- In a robot's shoulder, a lever sits on the hexagonal end of a fixed hollow shaft. This part holds the lever down on the shaft's shoulder.
- Hexagon: 38 mm across flats. The lever is 18 mm thick and stands 0.5 mm proud of the shaft's end; round the hexagon its face is 72 mm across.
- The shaft's end has six M4 threads, 12 mm deep, on a radius of 17.5 mm, one toward each corner of the hexagon.
- A spring tilts the lever with 310 N m. 33 kN of clamping keeps it from rocking.
- Four cable leads run through the shaft's 28 mm bore and must not be cut.
- Dry, closed space.
- 30 a year.

The lever stands 0.5 mm above the shaft, so a flat ring screwed to the shaft presses on the lever and never bottoms on the shaft itself.

The ring is 60 mm across. Outside the hexagon and inside the ring's broken edge that leaves 2,771 − 1,250 = 1,521 mm² of contact, and 33 kN presses there with 22 MPa on average, and hardest close to the hexagon. Its bore of 28 mm matches the shaft's, and the edges are broken by 0.3 mm where the leads pass.

Six 4.5 mm holes on the 17.5 mm radius take the M4 screws, at 5.5 kN each, which calls for high-strength screws. The ring is 5 mm thick. The screws lie about 4 mm inside the contact's edge, which keeps the lever that bends it short; that bending is its weak point and is to be tested.

In plain C45 the ring would be too weak for it. Cut the ring across two opposite screws: the lever pushes each half up with 16.5 kN, at least 12.7 mm from the cut, and the half's two whole screws pull it down with 11 kN at 15.2 mm. That leaves 42 N m, or 21 N m for each of the two cut sections. Through a hole, a section has 11.5 × 5² / 6 = 48 mm³, so the stress is 440 MPa, and C45 that isn't hardened yields at about 340. Such a ring would dish and the screws would lose their pull. So this one is of 42CrMo4, quenched and tempered to yield at 650 MPa or more. That is nearly half as much again as the 440, and leaves room for pressure that lies further out than 12.7 mm.

C45 would bear the screw heads' pressure without hardening, but not this bending. The ring is turned from thick-walled tube, bought quenched and tempered, and a jig places the holes.

The model, in build123d:

```python
"""Crank ring."""

import math
from typing import NamedTuple
from build123d import *

PITCH = {3: 0.5, 4: 0.7, 5: 0.8, 6: 1, 8: 1.25, 10: 1.5, 12: 1.75, 16: 2, 20: 2.5, 24: 3}
CLEARANCE = {3: 3.4, 4: 4.5, 5: 5.5, 6: 6.6, 8: 9, 10: 11, 12: 13.5, 16: 17.5, 20: 22}
CAP_HEAD = {3: (5.5, 2.5), 4: (7, 3), 5: (8.5, 4), 6: (10, 5), 8: (13, 6), 10: (16, 8), 16: (24, 14)}  # diameter, key
WAYS = {"+X": (1, 0, 0), "-X": (-1, 0, 0), "+Y": (0, 1, 0), "-Y": (0, -1, 0), "+Z": (0, 0, 1), "-Z": (0, 0, -1)}
SNUG = 0.01  # a bearing's pressed ring is this tight: k5 on a shaft, M7 in a housing


class Holes(NamedTuple):
    """Like holes in one face. The points are the two coordinates that lie in that face."""

    face: str
    level: float
    points: list
    d: float
    depth: float
    kind: str = "drilled"  # drilled, reamed or tapped
    through: bool = True
    seat: tuple = (0, 0)  # counterbore: diameter, depth
    fine: float = 0  # the pitch, where it isn't the coarse one

    def pitch(self):
        return (self.fine or PITCH[self.d]) if self.kind == "tapped" else 0

    def mouths(self):
        at = "XYZ".index(self.face[1])
        return [Vector(*point[:at], self.level, *point[at:]) for point in self.points]

    def places(self):
        """Where a screw's head bears, with z out of the hole."""
        out = Vector(WAYS[self.face])
        return [Location(Plane(mouth - out * self.seat[1], z_dir=out)) for mouth in self.mouths()]

    def threads(self):
        out = Vector(WAYS[self.face])
        return [{"male": False, "d": self.d, "pitch": self.pitch(), "from": list(mouth), "to": list(mouth - out * self.depth)} for mouth in self.mouths()]


class LeadIn(NamedTuple):
    """The chamfer at the mouth of a bore, or at the end of a spigot."""

    face: str
    level: float
    d: float
    size: float = 0.5
    at: tuple = (0, 0)
    spigot: bool = False


def clear(face, level, points, screw, depth, seat=(0, 0)):
    return Holes(face, level, points, CLEARANCE[screw], depth, seat=seat)


def tapped(face, level, points, screw, depth, through=False, fine=0):
    return Holes(face, level, points, screw, depth, "tapped", through, fine=fine)


def reamed(face, level, points, d, depth, through=False):
    return Holes(face, level, points, d, depth, "reamed", through)


def polar(radius, angles, centre=(0, 0)):
    return [(centre[0] + radius * math.cos(math.radians(a)), centre[1] + radius * math.sin(math.radians(a))) for a in angles]


def circle_of(radius, count, centre=(0, 0)):
    """A bolt circle that straddles both centre lines."""
    return polar(radius, [(k + 0.5) * 360 / count for k in range(count)], centre)


def corners(x, y, centre=(0, 0)):
    return [(centre[0] + i * x, centre[1] + j * y) for i, j in ((1, 1), (-1, 1), (-1, -1), (1, -1))]


def housing_bore(bearing):
    return bearing[1] - SNUG


def tube_section(d, bore, z0, z1, edge=0):
    return [(bore / 2, z0, edge * bool(bore)), (d / 2, z0, edge), (d / 2, z1, edge), (bore / 2, z1, edge * bool(bore))]


class Servo(NamedTuple):
    """A bought servo. Its flange face is z = 0, its shaft points up, and stator, brake and resolver follow below."""

    frame: float
    pilot: float
    bolts: float  # half the side of the square of screws
    screw: int
    flange: float
    shaft: float
    reach: float
    stator: float
    brake: float
    resolver: float

    def length(self):
        return self.stator + self.brake + self.resolver

    def holes(self):
        return clear("-Z", -self.flange, corners(self.bolts, self.bolts), self.screw, self.flange)


MAIN_SERVO = Servo(100, 80, 41, 8, 12, 16, 44, 138, 41, 26)
PILOT_HEIGHT = 3
SEAL_SEAT = 1.6


class Spur(NamedTuple):
    """A spur gear: its teeth run from z0 to z1, and its hub on to z_hub."""

    module: float
    teeth: int
    z0: float
    z1: float
    bore: float
    hub: float
    z_hub: float

    def tip(self):
        return self.module * (self.teeth / 2 + 1)

    def backlash(self):
        """Off each gear, so 0.04 modules in the mesh."""
        return 0.02 * self.module

    def blank(self):
        return [(self.bore / 2, self.z_hub, 0.5), (self.hub / 2, self.z_hub, 0.3), (self.hub / 2, self.z0), (self.tip(), self.z0), (self.tip(), self.z1), (self.bore / 2, self.z1, 0.5)]


class Drive(NamedTuple):
    """A hollow cycloidal reducer with its spur stage. Its seat is z = 0, the output is above and the motor lies below, toward +x."""

    name: str
    ratio: float
    flange: float
    flange_height: float
    pilot: float
    back: float
    front: float
    carrier: float
    race: float  # outer diameter of the main bearings
    case_circle: tuple  # radius, count; M10
    output_circle: tuple  # radius, count, screw, level of its head
    rear_circle: tuple  # radius, screw
    height: float  # of the gear case
    bearing: tuple  # on the input sleeve: bore, outside, width
    wheel: Spur
    pinion: Spur
    set_screw: tuple
    tube: tuple  # outside, bore, flange, level of its far end
    tube_circle: tuple  # radius, count, screw
    tube_seal: tuple  # in the link that the carrier turns: outside, width
    servo: Servo

    def offset(self):
        return self.wheel.module * (self.wheel.teeth + self.pinion.teeth) / 2

    def floor(self):
        return -self.back - self.height

    def outline(self):
        """The gear case: a round body and the motor's square."""
        servo = self.servo
        return [(0, 0, self.pilot / 2 + 1.5), *((self.offset() + servo.bolts, side * servo.bolts, servo.frame / 2 - servo.bolts) for side in (-1, 1))]

    def case_holes(self):
        return clear("+Z", self.flange_height, circle_of(*self.case_circle), 10, self.flange_height)

    def output_holes(self):
        radius, count, screw, head = self.output_circle
        rear = 6 - self.back
        return clear("-Z", rear, circle_of(radius, count), screw, self.front - rear, (CAP_HEAD[screw][0] + 1.5, head - rear))

    def case_dowel(self):
        return reamed("-Z", 0, [(self.case_circle[0], 0)], LINK_DOWEL[0], LINK_DOWEL[1] / 2 + 1)

    def carrier_dowel(self):
        return reamed("+Z", self.front, [(self.output_circle[0], 0)], LINK_DOWEL[0], LINK_DOWEL[1] / 2 + 1)

    def rear_points(self):
        return polar(self.rear_circle[0], range(60, 301, 48))

    def rear_taps(self):
        return tapped("-Z", -self.back, self.rear_points(), self.rear_circle[1], 14)

    def gear_case_holes(self):
        return clear("-Z", self.floor(), self.rear_points(), self.rear_circle[1], self.height)

    def motor_taps(self):
        return tapped("-Z", self.floor(), corners(self.servo.bolts, self.servo.bolts, (self.offset(), 0)), self.servo.screw, self.servo.screw + 7)

    def tube_taps(self):
        return tapped("-Z", self.floor(), circle_of(*self.tube_circle[:2]), self.tube_circle[2], 9)

    def tube_holes(self):
        return clear("-Z", self.floor() - TUBE_FLANGE, circle_of(*self.tube_circle[:2]), self.tube_circle[2], TUBE_FLANGE)

    def dowel_seats(self):
        return reamed("-Z", self.floor(), polar(self.tube_circle[0], (90, 270)), 6, 9)

    def dowel_holes(self):
        return reamed("-Z", self.floor() - TUBE_FLANGE, self.dowel_seats().points, 6, TUBE_FLANGE, True)

    def plug_tap(self):
        """Grease goes in at one, while air leaves by the other."""
        return tapped("-Z", self.floor(), polar(50, (150, 210)), 8, self.wheel.z_hub - self.floor(), True)

    def tube_profile(self, nose=0):
        """A cone opens the seal's lip. What goes ahead of it, the nose, is thinner than the free lip."""
        outside, bore, flange, end = self.tube
        low, tip = self.floor() - TUBE_FLANGE, (outside - SEAL_CONE[0]) / 2
        cone = [(outside / 2 - 0.02, end - nose - SEAL_CONE[1]), (tip, end - nose)]
        return [(bore / 2, low, 1.5), (flange / 2, low, 0.5), (flange / 2, self.floor()), (outside / 2 - 0.02, self.floor()), *cone, *([(tip, end, 1)] if nose else []), (bore / 2, end, 1)]

    def gear_case_bores(self):
        """Diameter, x, and the two levels of: wheel chamber, bearing seat, relief under the inner ring, tube bore, pinion pocket, and motor pilot with its O-ring."""
        top, seat = PILOT_HEIGHT - self.back, self.wheel.z_hub
        return [
            (2 * self.wheel.tip() + 6, 0, seat, top),
            (housing_bore(self.bearing), 0, seat - self.bearing[2], seat),
            (self.bearing[1] - 6, 0, seat - self.bearing[2] - 1, seat),
            (self.tube[0], 0, self.floor(), seat),
            (2 * self.pinion.tip() + 5, self.offset(), self.floor(), -self.back - 4),
            (self.servo.pilot, self.offset(), self.floor(), self.floor() + PILOT_HEIGHT + SEAL_SEAT),
        ]

    def gear_case_lead_ins(self):
        """The spigot and the bearing seat, from above; the tube's bore and the motor's pilot, from below."""
        above = [LeadIn("+Z", PILOT_HEIGHT - self.back, self.race - 0.04, spigot=True), LeadIn("+Z", self.wheel.z_hub, housing_bore(self.bearing), 0.8)]
        return above, [LeadIn("-Z", self.floor(), self.tube[0], 0.8), LeadIn("-Z", self.floor(), self.servo.pilot, at=(self.offset(), 0))]

    def pinion_tap(self):
        return tapped("-X", -self.pinion.hub / 2, [(0, (self.pinion.z0 + self.pinion.z_hub) / 2)], self.set_screw[0], self.pinion.hub / 2, True)


TUBE_FLANGE = 6
LINK_DOWEL = (8, 18)
SEAL_CONE = (3.5, 6)  # the lead-in for a shaft seal, as in DIN 3760: off the diameter, length
MAIN = Drive("Main", 36.75, 250, 22, 199, 30, 40, 150, 176, (116, 12), (58, 12, 10, -10), (93.5, 6), 50, (60, 78, 10),
             Spur(2, 70, -55, -37, 60, 69, -56), Spur(2, 18, -56, -36, 16, 30, -72), (5, 6), (48, 28, 72, 82), (30, 8, 5), (62, 8), MAIN_SERVO)
TUBE_END_TAPS = tapped("+Z", MAIN.tube[3], polar(17.5, range(0, 360, 60)), 4, 12)
CRANK_RING = tube_section(60, MAIN.tube[1], 0, 5, 0.3)  # of 42CrMo4, quenched and tempered: the screws bend it to 440 MPa
CRANK_RING_HOLES = clear("+Z", 5, TUBE_END_TAPS.points, 4, 5)


def chamfered(points):
    """The corners of a half section; a third number breaks that corner."""
    out = []
    for before, point, after in zip(points[-1:] + points[:-1], points, points[1:] + points[:1]):
        if len(point) > 2 and point[2]:
            for other in (before, after):
                share = point[2] / math.dist(point[:2], other[:2])
                out.append(tuple(a + (b - a) * share for a, b in zip(point[:2], other[:2])))
        else:
            out.append(tuple(point[:2]))
    return out


def outline(points, plane=Plane.XY):
    with BuildSketch(plane) as sketch:
        Polygon(*points, align=None)
    return sketch.sketch


def half_section(points):
    return outline(chamfered(points), Plane.XZ)


def tangents(circles):
    """Round the circles anticlockwise: each with the angles at which the outline meets and leaves it."""
    x0, y0 = (sum(circle[k] for circle in circles) / len(circles) for k in (0, 1))
    ring = sorted(circles, key=lambda c: math.atan2(c[1] - y0, c[0] - x0))
    leave = [math.degrees(math.atan2(b[1] - a[1], b[0] - a[0]) - math.acos((a[2] - b[2]) / math.dist(a[:2], b[:2]))) for a, b in zip(ring, ring[1:] + ring[:1])]
    return [(circle, leave[k - 1], leave[k - 1] + (leave[k] - leave[k - 1]) % 360) for k, circle in enumerate(ring)]


def hull(circles, plane=Plane.XY):
    """The face that a band round these circles (x, y, radius) encloses."""
    if len(circles) == 1:
        return plane * Face(Wire.make_circle(circles[0][2], Plane(circles[0][:2])))
    arcs = [polar(r, (start, (start + end) / 2, end), (x, y)) for (x, y, r), start, end in tangents(circles)]
    edges = [edge for arc, after in zip(arcs, arcs[1:] + arcs[:1]) for edge in (Edge.make_three_point_arc(*arc), Edge.make_line(arc[2], after[0]))]
    return plane * Face(Wire(edges))


def plane_at(axis, level):
    """The plane across an axis; a sketch on it takes the two other coordinates in their order."""
    return {"X": Plane.YZ.offset(level), "Y": Plane.XZ.offset(-level), "Z": Plane.XY.offset(level)}[axis]


def prism(circles, start, end, axis="Z", mode=Mode.ADD):
    extrude(hull(circles, plane_at(axis, start)), end - start, dir=WAYS["+" + axis], mode=mode)


def rod(d, start, end, axis="Z", at=(0, 0), mode=Mode.ADD):
    prism([(*at, d / 2)], start, end, axis, mode)


def bore(d, start, end, axis="Z", at=(0, 0)):
    rod(d, start, end, axis, at, Mode.SUBTRACT)


def drill(*groups):
    """Cuts the holes. Under a blind thread the core hole goes three pitches further, and under a blind reamed hole 1 mm."""
    for group in groups:
        cuts = [(group.d, group.depth), group.seat]
        if group.kind == "tapped" and not group.through:
            cuts.append((group.d - group.pitch(), group.depth + 3 * group.pitch()))
        if group.kind == "reamed" and not group.through:
            cuts.append((group.d - 0.2, group.depth + 1))
        with Locations(*(Plane(mouth, z_dir=WAYS[group.face]) for mouth in group.mouths())):
            for d, depth in cuts:
                if d:
                    Cylinder(d / 2, depth, align=(Align.CENTER, Align.CENTER, Align.MAX), mode=Mode.SUBTRACT)


def make_turned(profile, *holes):
    with BuildPart() as piece:
        revolve(half_section(profile), Axis.Z)
        drill(*holes)
    return piece.part


result = make_turned(CRANK_RING, CRANK_RING_HOLES)
```
